The figure's head is a thin plastic disc of Ø350 that visitors lean on. It needs a carrier between the turning neck and the head's outer wall.

All positions are from the neck's axis. The neck ends in a flat Ø60 face with a Ø32 pilot 3 mm high, and four M5 threads on a Ø48 circle, at 45° to the front. The head's centre lies 35 mm ahead of the axis. Round that centre, on a 142 mm radius, the head offers six bosses with M4 threads, the first 30° from the front and the rest every 60°. Their tops are level with the neck's face.

The worst lean is 100 N downward, 202 mm ahead of the axis, and the head should hardly sag. Yearly need: four.

Neck face and bosses are level, so a flat plate does it. At four a year it is laser-cut, from 6.35 mm aluminium 6061-T6.

A full disc would add weight where nothing pulls. I use a Ø88 centre with six arms, each aimed at its boss. They taper from 36 mm at the axis to 16 mm at the screw, as the bending moment does.

If the two front arms take the whole lean, each sees 100 N × 158 mm ÷ 2 = 7.9 N·m at the centre's edge. There it is 31 mm wide, which gives 38 MPa. Strength would allow thinner plate, but 4.76 mm would sag 2.4 times as far.

The Ø32.3 hole centres the plate on the pilot. The neck's screws pass through 5.5 mm holes; those of 4.5 mm at the tips take up the printed bosses' scatter. 3 mm fillets ease the corners between the arms.

The part in build123d (millimetres):

```python
"""Head plate."""

import math
from build123d import *

CUT = Mode.SUBTRACT
WALL = 3
GAP = 0.3  # play of the centre hole on the neck's pilot, on the diameter
CLEAR = {3: 3.4, 4: 4.5, 5: 5.5, 6: 6.6}  # clearance holes
THICK_PLATE = 6.35
HEAD_AHEAD = 35
HUB_PILOT = 32
HUB_SCREWS = 48
HEAD_PLATE = 88
HEAD_PLATE_ARM = 36
HEAD_PLATE_TIP = 16
HEAD_PLATE_R, HEAD_PLATE_ANGLES = 142, range(30, 360, 60)


def around(radius, angles, z=0):
    """Places on a circle, by degrees from the front."""
    return [(radius * math.sin(math.radians(a)), -radius * math.cos(math.radians(a)), z) for a in angles]


Y = Vector(0, 1, 0)
DIAGONALS = (-135, -45, 45, 135)
HEAD_PLATE_TIPS = [Vector(p) - HEAD_AHEAD * Y for p in around(HEAD_PLATE_R, HEAD_PLATE_ANGLES)]  # from the neck's axis

root, tip = HEAD_PLATE_ARM / 2, HEAD_PLATE_TIP / 2
with BuildPart() as plate:
    with BuildSketch() as outline:
        Circle(HEAD_PLATE / 2)
        for end in HEAD_PLATE_TIPS:
            Polygon((0, -root), (end.length, -tip), (end.length, tip), (0, root), align=None, rotation=math.degrees(math.atan2(end.Y, end.X)))
        fillet([v for v in outline.vertices() if math.hypot(v.X, v.Y) < HEAD_PLATE / 2 + 1], WALL)
        with Locations(*HEAD_PLATE_TIPS):
            Circle(tip)
            Circle(CLEAR[4] / 2, mode=CUT)
        Circle((HUB_PILOT + GAP) / 2, mode=CUT)
        with Locations(*around(HUB_SCREWS / 2, DIAGONALS)):
            Circle(CLEAR[5] / 2, mode=CUT)
    extrude(amount=THICK_PLATE)

result = plate.part
```
